- Closes the rear of a sewer robot's hull and carries its connections. Datum: the hull's end face; y and z from the hull's centre, in mm.
- Hull outline: flanks y ±48 from z -33.5 to 39.8, joined by arcs over the top, z 49.5, and under the bottom, z -49, both at y 0. Stay inside it.
- Hull opening: y ±21.5, z -43 to 36, corners R12; seal it against 0.5 bar.
- From the hull: M5 screws at (±38, 38) and (±30, -36.5); 4 mm dowels at (±29.5, 28.5), 5 proud.
- Water inlet, 20 mm spigot, at (0, 25.5); its lock plate has M4 screws at (±22, 25.5).
- Tether socket M16 x 1.5 at (5, -3.5), air port M8 at (-15.5, 3), camera M20 x 1.5 at (0, -28). Heads are up to 8 high.
- Tow bridle: M4 screws at (24, -21) and (24, 9), 2,000 N rearward.
- Wet sewage and knocks when reversing. 10 a year.

Sewage and knocks call for stainless 316. At ten a year it is turned from bar, then its flanks, pockets and holes are milled.

A 13 mm wall carries all the connections. Behind it a recess 8 mm deep leaves a rim at least as high as the heads of socket, air port and camera, so it shields them from knocks. In front, a 12 mm pocket continues the hull's opening and gives the plugs room. The rear corners are coned, so they don't catch when the robot is pulled back.

A groove 2.6 wide and 1.5 deep round the pocket takes a 2 mm O-ring. One dowel enters a round hole and the other a slot along y, so their spacing may vary a little.

The bridle's M4 holes are blind, which keeps the wall tight. The tow load puts 1,000 N on each screw, or 114 MPa on 8.78 mm².

CAD program (FreeCAD, mm):

```python
"""Tail."""

import math
import FreeCAD as App
import Part
from FreeCAD import Vector

X = Vector(1, 0, 0)
SIDES = (-1, 1)
PITCH = {2: 0.4, 2.5: 0.45, 3: 0.5, 4: 0.7, 5: 0.8, 6: 1, 8: 1.25}
TAP_DRILL = {2: 1.6, 2.5: 2.05, 3: 2.5, 4: 3.3, 5: 4.2, 6: 5, 8: 6.8}
GROOVE = {1: (1.35, 0.75), 1.5: (2.1, 1.15), 2: (2.6, 1.5)}  # O-ring cord: groove width, depth
POINT = 1 / math.tan(math.radians(59))  # a drill's cone, per mm of radius
LEAD_IN = 0.4
HALF, CROWN, SHOULDER, KNEE, BELLY, SHOULDER_CHAMFER = 48, 49.5, 39.8, -33.5, -49, 0.8
TAIL_L, TAIL_R, TAIL_ANGLE = 33, 53, 38
BAR_R = 63  # the tail is turned to this before its flanks are milled
TUNNEL = (-21.5, 21.5, -43, 36, 12)  # y0, y1, z0, z1, corner
SEAL_LAND = 2.5  # from an opening to the middle of its O-ring
TOP_SCREWS = [(s * 38, 38) for s in SIDES]
LOW_SCREWS = [(s * 30, -36.5) for s in SIDES]
JOINT_SCREWS = TOP_SCREWS + LOW_SCREWS
JOINT_DOWELS = [(s * 29.5, 28.5) for s in SIDES]
DOWEL_SLOT, DOWEL_DEPTH = (4.6, 4.06, 2), 5.5  # the far dowel of a seam slips into a slot, so that their distance may stray
TAIL_ROOM_L, TAIL_FLOOR = 12, 25
TAIL_RECESS = (-31, 31, -42, 42.5, 12)
SOCKET_AT, AIR_AT, REAR_CAMERA_AT = (5, -3.5), (-15.5, 3), (0, -28)
INLET_D = 20
INLET_SCREWS = [(s * 22, 0) for s in SIDES]
BRIDLE_AT = (24, -6)
BRIDLE_SCREW = 15
TUBE_Z = 25.5


def rounded(u0, u1, v0, v1, r):
    c = r * (1 - math.sqrt(0.5))
    return outline([
        (u1, v0 + r), (u1, v1 - r), (u1 - c, v1 - c, "arc"),
        (u1 - r, v1), (u0 + r, v1), (u0 + c, v1 - c, "arc"),
        (u0, v1 - r), (u0, v0 + r), (u0 + c, v0 + c, "arc"),
        (u0 + r, v0), (u1 - r, v0), (u1 - c, v0 + c, "arc"),
    ])


def grown(box, by):
    return (box[0] - by, box[1] + by, box[2] - by, box[3] + by, box[4] + by)


def outline(points):
    """A wire in the YZ plane through the points; one given as (u, v, "arc") lies on an arc between its neighbours."""
    at = [Vector(0, p[0], p[1]) for p in points]
    edges = []
    for k, p in enumerate(points):
        n = (k + 1) % len(points)
        if len(p) == 3:
            edges.append(Part.Arc(at[k - 1], at[k], at[n]).toShape())
        elif len(points[n]) == 2:
            edges.append(Part.LineSegment(at[k], at[n]).toShape())
    return Part.Wire(edges)


def along_x(wire, x0, x1):
    return Part.Face(wire).extrude(X * (x1 - x0)).translated(X * x0)


def turned_x(profile):
    """A profile of (radius, x), revolved about X."""
    points = [Vector(x, r, 0) for r, x in profile]
    return Part.Face(Part.makePolygon(points + points[:1])).revolve(Vector(0, 0, 0), X, 360)


def shifted(points, u, v):
    return [(a + u, b + v) for a, b in points]


def sink(x, places, way, steps):
    """Holes of one form, open toward way: steps are (diameter, depth) down from each place."""
    points = [(d / 2, -way * depth) for d, depth in steps]
    profile = [(0, points[0][1])] + points
    if points[-1][0]:
        profile.append((0, points[-1][1]))
    tool = turned_x(profile)
    return [tool.translated(Vector(x, y, z)) for y, z in places]


def tip(d, depth):
    return [(d, depth), (0, depth + d / 2 * POINT)]


def bored(x, places, way, d, depth):
    return sink(x, places, way, [(d, 0), (d, depth)])


def dowelled(x, places, way, d, depth):
    return sink(x, places, way, [(d + 2 * LEAD_IN, 0), (d, LEAD_IN), (d, depth), (d - 0.2, depth), *tip(d - 0.2, depth + 0.7)])


def dowel_seats():
    """The side of a seam that slips onto its dowels: a hole locates it, and a slot toward that hole clocks it."""
    hole, (y, z) = JOINT_DOWELS
    length, width, corner = DOWEL_SLOT
    box = (y - length / 2, y + length / 2, z - width / 2, z + width / 2, corner)
    slot = along_x(rounded(*box), 0, DOWEL_DEPTH)
    mouth = Part.makeLoft([rounded(*grown(box, LEAD_IN)), rounded(*box).translated(X * LEAD_IN)], True, True)
    return dowelled(0, [hole], -1, 4, DOWEL_DEPTH) + [slot.fuse(mouth)]


def tapped(x, places, way, m, depth):
    return sink(x, places, way, [(m, 0), (m, depth), (TAP_DRILL[m], depth), *tip(TAP_DRILL[m], depth + 2 * PITCH[m])])


def seal_groove(box, cord, land=SEAL_LAND):
    width, depth = GROOVE[cord]
    outer = along_x(rounded(*grown(box, land + width / 2)), 0, depth)
    inner = along_x(rounded(*grown(box, land - width / 2)), 0, depth)
    return outer.cut(inner)


def hull():
    # the shoulder chamfer takes as much of the crown's arc as of the flank
    rise = CROWN - SHOULDER
    crown_r = (HALF**2 + rise**2) / (2 * rise)
    angle = math.asin(HALF / crown_r) - SHOULDER_CHAMFER / crown_r
    u, v = crown_r * math.sin(angle), CROWN - crown_r * (1 - math.cos(angle))
    flank = SHOULDER - SHOULDER_CHAMFER
    return outline([(HALF, KNEE), (HALF, flank), (u, v), (0, CROWN, "arc"), (-u, v), (-HALF, flank), (-HALF, KNEE), (0, BELLY, "arc")])


def tail_blank():
    return turned_x([(0, 0), (BAR_R, 0), (BAR_R, TAIL_L - (BAR_R - TAIL_R) / math.tan(math.radians(TAIL_ANGLE))), (TAIL_R, TAIL_L), (0, TAIL_L)])


def bridle_screws():
    return [(BRIDLE_AT[0], BRIDLE_AT[1] + s * BRIDLE_SCREW) for s in SIDES]


wall = TAIL_FLOOR - TAIL_ROOM_L
tail = tail_blank().common(along_x(hull(), 0, TAIL_L))
tail = tail.cut(along_x(rounded(*TUNNEL), 0, TAIL_ROOM_L))
tail = tail.cut(seal_groove(TUNNEL, 2))
tail = tail.cut(along_x(rounded(*TAIL_RECESS), TAIL_FLOOR, TAIL_L))
tail = tail.cut(tapped(0, JOINT_SCREWS, -1, 5, 9.5))
tail = tail.cut(dowel_seats())
tail = tail.cut(sink(TAIL_FLOOR, [(0, TUBE_Z)], 1, [(INLET_D + 1.2, 0), (INLET_D, 0.6), (INLET_D, wall)]))
for at, m in ((SOCKET_AT, 16), (AIR_AT, 8), (REAR_CAMERA_AT, 20)):
    tail = tail.cut(bored(TAIL_FLOOR, [at], 1, m, wall))
tail = tail.cut(tapped(TAIL_FLOOR, shifted(INLET_SCREWS, 0, TUBE_Z), 1, 4, 6.5))
tail = tail.cut(tapped(TAIL_FLOOR, bridle_screws(), 1, 4, 9.5))

result = tail.removeSplitter()
Part.show(result)
```
